- Closes the rear end of a toy robot's hand and gives it a rounded finish.
- It goes on a plain peg, 3.5 mm in diameter and 6.6 mm long, with a 0.3 mm chamfer. Datum: the peg's foot, where the cap's rim should sit.
- The forearm lies beside it, so everything must stay within 4 mm of the peg's axis.
- A child pushes it on by hand, without glue. It should not drop off in play.
- Needed: 400,000 a year, two in each robot.

A press fit on a plain moulded peg would depend on hundredths of a millimetre. So the socket is 3.74 mm wide at its mouth, and three ribs inside it stand in to 3.3 mm. Only their points touch the peg and yield. Each is crushed by 0.1 mm, to a flat 0.2 mm wide and some 5.5 mm long. At 40 MPa for ABS that takes 0.2 x 5.5 x 40 = 44 N a rib. With a friction of 0.3, the ribs hold with some 3 x 44 x 0.3 = 40 N, and pushing the cap on takes as much, a firm push with the palm.

The socket has to be loose all the way in, and its draft of 0.6° narrows it by 0.14 mm. With 3.6 mm at the mouth it would be 3.46 mm at the floor, and the peg would bind in the plain wall from 4.9 mm in, by up to 0.03 mm: the very press fit that the ribs should avoid. The 3.74 mm at the mouth leaves 3.6 mm at the floor; the ribs stay at 3.3 mm.

The socket is 6.8 mm deep, so the rim seats before the peg reaches the floor. The outside is 6.6 mm at the rim, which leaves about 1.4 mm of wall, and 9.2 mm long with a domed end.

It is moulded in ABS, parted at the rim, with a core pin for the socket and ribs. The outside has 1° of draft.

The model, in build123d:

```python
"""Cap."""

import math
from build123d import *

DRAFT, LEAST_DRAFT = 1.0, 0.6
LEAD = 0.3  # lead-in chamfer
PLAY = 0.2  # the socket is this much deeper than the peg is long
CRUSH, SLIP, CRUSH_RIB, CRUSH_RIBS = 0.2, 0.1, 0.5, 3  # at its floor a socket is SLIP over its peg, and its ribs are CRUSH under it; their size and number
CAP_PEG_D = 3.5
CAP_PEG_L = 6.6
CAP_D = 6.6
CAP_L = 9.2


def polar(length, angle, start=(0, 0)):
    return start[0] + length * math.cos(math.radians(angle)), start[1] + length * math.sin(math.radians(angle))


def bearing(a, b):
    return math.degrees(math.atan2(b[1] - a[1], b[0] - a[0]))


def turned(points, angle, about=(0, 0)):
    """The outline turned about the origin, then moved to about."""
    return [(*polar(math.hypot(*p[:2]), bearing((0, 0), p) + angle, about), *p[2:]) for p in points]


def oblong(x0, x1, y0, y1, radius=0):
    return [(x0, y0, radius), (x1, y0, radius), (x1, y1, radius), (x0, y1, radius)]


def centred(size, radius=0, at=(0, 0)):
    return oblong(at[0] - size[0] / 2, at[0] + size[0] / 2, at[1] - size[1] / 2, at[1] + size[1] / 2, radius)


def section(points, z=0, inset=0):
    """The outline as a face at height z, moved inward by inset, with its corners rounded."""
    spots = [Vector(p[0], p[1], z) for p in points]
    ways = [(b - a).normalized() for a, b in zip(spots, spots[1:] + spots[:1])]
    hand = math.copysign(1, sum(a.cross(b).Z for a, b in zip(spots, spots[1:] + spots[:1])))
    arcs = []
    for k, point in enumerate(points):
        come, go = ways[k - 1], ways[k]
        corner = spots[k] + Vector(0, 0, hand).cross(come + go) * (inset / (1 + come.dot(go)))
        turn = math.atan2(come.cross(go).Z, come.dot(go))
        radius = max(point[2] - inset * math.copysign(1, hand * turn), 0.15) if point[2:] and point[2] and abs(turn) > 1e-3 else 0
        run = radius * math.tan(abs(turn) / 2)
        arcs.append((corner - come * run, come, corner + go * run))
    edges = []
    for (start, way, end), (onward, _, _) in zip(arcs, arcs[1:] + arcs[:1]):
        if (end - start).length > 1e-6:
            edges.append(Edge.make_tangent_arc(start, way, end))
        if (onward - end).length > 1e-6:
            edges.append(Edge.make_line(end, onward))
    return Face(Wire(edges))


ADD = Mode.ADD
CUT = Mode.SUBTRACT


def taper(height, draft=DRAFT):
    return abs(height) * math.tan(math.radians(draft))


def tiered(points, tiers, mode=ADD, plane=Plane.XY):
    """A ruled loft through the tiers."""
    loft([plane * section(tier[2] if tier[2:] else points, tier[0], tier[1]) for tier in tiers], ruled=True, mode=mode)


def lathed(at, profile, mode=ADD, plane=Plane.XY):
    """A profile (radius, z), closed to the axis and revolved at a place."""
    shut = [(0, profile[0][1])] * bool(profile[0][0]) + profile + [(0, profile[-1][1])] * bool(profile[-1][0])
    place = plane.location * Pos(*at)
    revolve(place * (Plane.XZ * section(shut)), Axis.Z.located(place), mode=mode)


def bore(at, d, z0, z1, lead=LEAD, draft=0):
    """A hole from its countersunk mouth at z0 to z1."""
    mouth = [(d / 2 + lead, z0), (d / 2, z0 + math.copysign(lead, z1 - z0))] if lead else [(d / 2, z0)]
    lathed(at, [*mouth, (d / 2 - taper(z1 - z0, draft), z1)], CUT)


def socket(at, d, z0, z1, lead=LEAD):
    """A hole from its mouth at z0 to z1, lined with crush ribs that grip a peg of diameter d.

    The hole is SLIP over the peg at z1, and its draft widens it toward the mouth. The ribs have no draft, and only their points touch the peg and yield."""
    bore(at, d + SLIP + 2 * taper(z1 - z0, LEAST_DRAFT), z0, z1, lead, LEAST_DRAFT)
    inward, middle = math.copysign(lead, z1 - z0), (d - CRUSH + CRUSH_RIB * math.sqrt(2)) / 2
    for k in range(CRUSH_RIBS):
        angle = 90 + k * 360 / CRUSH_RIBS
        tiered(turned(centred((CRUSH_RIB, CRUSH_RIB)), angle + 45, polar(middle, angle, at)), [(z0 + 1.2 * inward, CRUSH_RIB / 3), (z0 + 2.5 * inward, 0), (z1, 0)])


ORIGIN = (0, 0)

with BuildPart() as cap:
    lathed(ORIGIN, [(CAP_D / 2, 0), (CAP_D / 2 - taper(CAP_L), CAP_L, CAP_D / 2 - 0.4)])
    socket(ORIGIN, CAP_PEG_D, 0, CAP_PEG_L + PLAY)

result = cap.part
```
